A servo's last gear is also its output shaft, and 300,000 are needed a year. Heights are in mm from its underside. It turns on two ball bearings: one of 5 x 8 x 2.5 on a fixed post inside it, from 0, and one of 6 x 10 x 3 round it, from 13.1. An 11-tooth pinion, module 0.6, shift 0.25, tip radius 4.0, drives it at 27:11 from 11.5 away, starting at 2.3. A 15.6 wheel on that axis passes above 8.8. A 3 mm potentiometer shaft with flats 1.6 apart reaches up to 7.3 and must follow without play. Horns with 25 teeth, 5.9 across, and a 2.6 self-tapping screw fit its tip, at most 22 high. A fixed block opposite the pinion, ±21° wide, from radius 5.3 and up to 1.9 high, must stop it 139° either way. Stall is 0.64 N m, with 32 N sideways at the horn.

Wheel, shaft, spline and stop are one PA6 moulding, so no joint has to carry the 0.64 N m.

The wheel has 27 teeth with a 6 mm face for a tooth force of 640 / 8.17 = 78 N. It is cored 3.2 mm deep from above, leaving a rim of about 1.6 mm. The neck above is 6.9 mm across, which clears the overhead wheel and gives the upper bearing a shoulder.

The lower bearing sits inside the hub in a 7.95 mm seat. Above it a slot 1.6 mm wide takes the potentiometer's flats without play.

The stop is a lug 40° wide on the pinion's side at mid travel: 180 − 21 − 20 = 139°. It ends at radius 7.2 mm, 0.3 mm short of the pinion's tips, and the plastic enters at its underside, where a gate mark does no harm.

The horn screw's hole is 2.2 mm wide and 8.5 mm deep. Round it, the spline's root sees about 21 MPa in torsion at stall.

The part in CadQuery (millimetres):

```python
"""Output gear. Z = 0 is the underside of the hub, level with the lower bearing."""

import math
import cadquery as cq

INSIDE_R = 0.3
CORE_DRAFT = 0.6
BOSS_DRAFT = 1.0
LEAD_IN, FINE_LEAD_IN = 0.3, 0.15
INTO_WALL = 0.3  # the stop lug is drawn this far into the lower bearing's seat, whose hole then trims it
PRESS_FIT, PUSH_FIT = 0.05, 0.02  # interference
STAGE_1 = dict(module=0.3, pinion=9, wheel=55, pinion_shift=0.45, wheel_shift=-0.6, face=1.1)
STAGE_2 = dict(module=0.3, pinion=12, wheel=51, pinion_shift=0.45, wheel_shift=-0.14, face=1.8)
STAGE_3 = dict(module=0.45, pinion=9, wheel=33, pinion_shift=0.4, wheel_shift=-0.2, face=3.9)
STAGE_4 = dict(module=0.6, pinion=11, wheel=27, pinion_shift=0.25, wheel_shift=-0.2, face=6.0)
PRESSURE_ANGLE = 20
BACKLASH = 0.06  # at each mesh once the nylon has swollen: 0.1 module at the last, where the horn feels it, and 0.2 at the fine ones
TOOTH = {"pinion": (0.9, -1.0, -1.25), "wheel": (1.0, -0.7, -1.15)}
DECK, GEAR_GAP, CASE_GAP = 21.2, 0.5, 0.4  # gaps between two gears, and between a gear and what stands still
GEAR_1_Z = DECK + CASE_GAP
GEAR_2_Z = GEAR_1_Z + STAGE_1["face"] + GEAR_GAP
GEAR_3_Z = GEAR_2_Z + STAGE_2["face"] + GEAR_GAP
OUTPUT_TEETH_Z = GEAR_3_Z
WHEEL_3_Z = OUTPUT_TEETH_Z + STAGE_4["face"] + GEAR_GAP
TRAIN_TOP = WHEEL_3_Z + STAGE_3["face"]
UPPER_BEARING = dict(bore=6.0, outside=10.0, width=3.0, inner=6.9, outer=8.9)  # MR106ZZ
LOWER_BEARING = dict(bore=5.0, outside=8.0, width=2.5, inner=5.8, outer=7.2)  # MR85ZZ
UPPER_BEARING_Z, LOWER_BEARING_Z = TRAIN_TOP + CASE_GAP, GEAR_2_Z
RING_RELIEF = 0.2
SPLINE_TEETH, SPLINE_D, SPLINE_ROOT_D, SPLINE_LAND = 25, 5.9, 5.4, 0.2
SPLINE_Z, SPLINE_TIP, SPLINE_NOSE_D, SPLINE_NOSE_H = 39.8, 44.9, 4.8, 1.2
HORN_HOLE_D = 2.2
HORN_HOLE_DEPTH = 8.5
HUB_D, RIM_D, WEB_DEPTH, SLOT_TOP = 10.0, 11.4, 3.2, 34.3
LUG_R, LUG_ANGLE = 7.2, 40  # the lug ends inside the wheel's root, clear of the tips of the pinion that drives it
POT_FLATS = 1.6
POT_SHAFT_TOP = 30.5
POT_BORE = 3.3


def level(z):
    """A workplane at height z that faces up."""
    return cq.Workplane("XY", origin=(0, 0, z))


def polar(radius, degrees):
    return radius * math.cos(math.radians(degrees)), radius * math.sin(math.radians(degrees))


def drafted(z, diameter, amount, angle, way):
    """A disc extruded from z upward (way 1) or downward (way -1), with draft so that it narrows away from there."""
    end_r = diameter / 2 - amount * math.tan(math.radians(angle))
    return cq.Solid.makeCone(diameter / 2, end_r, amount, cq.Vector(0, 0, z), cq.Vector(0, 0, way))


def tooth_radii(stage, member):
    """The radii of the tip, of the start of the root fillet and of the root."""
    return [stage["module"] * (stage[member] / 2 + stage[f"{member}_shift"] + height) for height in TOOTH[member]]


def toothed(plane, stage, member, mesh_angle):
    """Involute teeth with round roots. At mesh_angle a pinion has a tooth and a wheel has a gap."""
    module, count, shift = stage["module"], stage[member], stage[f"{member}_shift"]
    alpha, pitch_r, step = math.radians(PRESSURE_ANGLE), module * count / 2, 360 / count
    base_r, (tip_r, fillet_r, root_r) = pitch_r * math.cos(alpha), tooth_radii(stage, member)
    foot_r = max(base_r, fillet_r)
    mid_r = (2 * foot_r + tip_r) / 3
    thickness = module * (math.pi / 2 + 2 * shift * math.tan(alpha)) - BACKLASH / 2

    def flank(radius, angle, side):
        roll = math.acos(base_r / radius)
        half = thickness / (2 * pitch_r) + math.tan(alpha) - alpha - math.tan(roll) + roll
        return polar(radius, angle + side * math.degrees(half))

    angles = [mesh_angle + step * (k if member == "pinion" else k + 0.5) for k in range(count)]
    outline = plane.moveTo(*flank(foot_r, angles[0], -1))
    for at in angles:
        outline = (
            outline.threePointArc(flank(mid_r, at, -1), flank(tip_r, at, -1))
            .lineTo(*flank(tip_r, at, 1))
            .threePointArc(flank(mid_r, at, 1), flank(foot_r, at, 1))
            .threePointArc(polar(root_r, at + step / 2), flank(foot_r, at + step, -1))
        )
    return outline.close()


def lead_in(z, diameter, way, size=LEAD_IN):
    """The 45 degree mouth of a hole that runs from z upward (way 1) or downward (way -1)."""
    return cq.Solid.makeCone(
        diameter / 2 + size, diameter / 2 - size, 2 * size, cq.Vector(0, 0, z), cq.Vector(0, 0, way)
    )


teeth_z, neck_top, spline_z, tip = (z - LOWER_BEARING_Z for z in (OUTPUT_TEETH_Z, UPPER_BEARING_Z, SPLINE_Z, SPLINE_TIP))
teeth_top = teeth_z + STAGE_4["face"]
web_z, lower_seat = teeth_top - WEB_DEPTH, LOWER_BEARING["outside"] - PRESS_FIT

# spline with a tapered nose
step, land = 360 / SPLINE_TEETH, math.degrees(SPLINE_LAND / SPLINE_D)
corners = ((SPLINE_D, -land), (SPLINE_D, land), (SPLINE_ROOT_D, step / 2 - land), (SPLINE_ROOT_D, step / 2 + land))
shaft_r = UPPER_BEARING["bore"] / 2
nose = (
    cq.Workplane("XZ")
    .polyline([(SPLINE_NOSE_D / 2, tip), (shaft_r, tip - SPLINE_NOSE_H), (shaft_r, tip)])
    .close()
    .revolve(360, (0, 0, 0), (0, 1, 0))
)
spline = (
    level(spline_z)
    .polyline([polar(d / 2, k * step + a) for k in range(SPLINE_TEETH) for d, a in corners])
    .close()
    .extrude(tip - spline_z)
    .cut(nose)
)

# wheel, cored from above
gear = (
    toothed(level(teeth_z), STAGE_4, "wheel", 180)
    .extrude(STAGE_4["face"])
    .cut(drafted(teeth_top, RIM_D, WEB_DEPTH, BOSS_DRAFT, -1))
)

# neck, seat of the upper bearing and hub
gear = (
    gear.union(drafted(web_z, UPPER_BEARING["inner"], neck_top - web_z, CORE_DRAFT, 1))
    .edges("%CIRCLE")
    .filter(lambda e: abs(e.Center().z - web_z) < 0.001)
    .fillet(2 * INSIDE_R)
    .union(level(neck_top).circle((UPPER_BEARING["bore"] + PUSH_FIT) / 2).extrude(spline_z - neck_top))
    .union(spline)
    .union(drafted(teeth_z, HUB_D, teeth_z, BOSS_DRAFT, -1))
)

# stop lug, which points at the train in the middle of the travel
lug_inner_r = lower_seat / 2 - INTO_WALL
lug = (
    cq.Workplane("XZ")
    .moveTo(lug_inner_r, 0)
    .rect(LUG_R - lug_inner_r, teeth_z, centered=False)
    .revolve(LUG_ANGLE, (0, 0, 0), (0, 1, 0))
    .rotate((0, 0, 0), (0, 0, 1), 180 - LUG_ANGLE / 2)
)
gear = gear.union(lug)

# seat of the lower bearing, relieved over its inner ring, and a slot that takes the potentiometer's flats without play
gear = (
    gear.cut(level(0).circle(lower_seat / 2).extrude(LOWER_BEARING["width"]))
    .cut(level(0).circle(LOWER_BEARING["outer"] / 2).extrude(LOWER_BEARING["width"] + RING_RELIEF))
    .cut(lead_in(0, lower_seat, 1))
)


def slot(z):
    r, y = POT_BORE / 2, POT_FLATS / 2
    x = math.sqrt(r**2 - y**2)
    return (
        level(z)
        .moveTo(-x, -y)
        .lineTo(x, -y)
        .threePointArc((r, 0), (x, y))
        .lineTo(-x, y)
        .threePointArc((-r, 0), (-x, -y))
        .close()
    )


shaft_top = POT_SHAFT_TOP - LOWER_BEARING_Z
gear = gear.cut(slot(0).extrude(shaft_top))
gear = gear.cut(slot(shaft_top).extrude(SLOT_TOP - POT_SHAFT_TOP, taper=BOSS_DRAFT))

# hole for the horn screw
gear = gear.cut(drafted(tip, HORN_HOLE_D, HORN_HOLE_DEPTH, CORE_DRAFT, -1))
gear = gear.cut(lead_in(tip, HORN_HOLE_D, -1, FINE_LEAD_IN))

result = gear
```
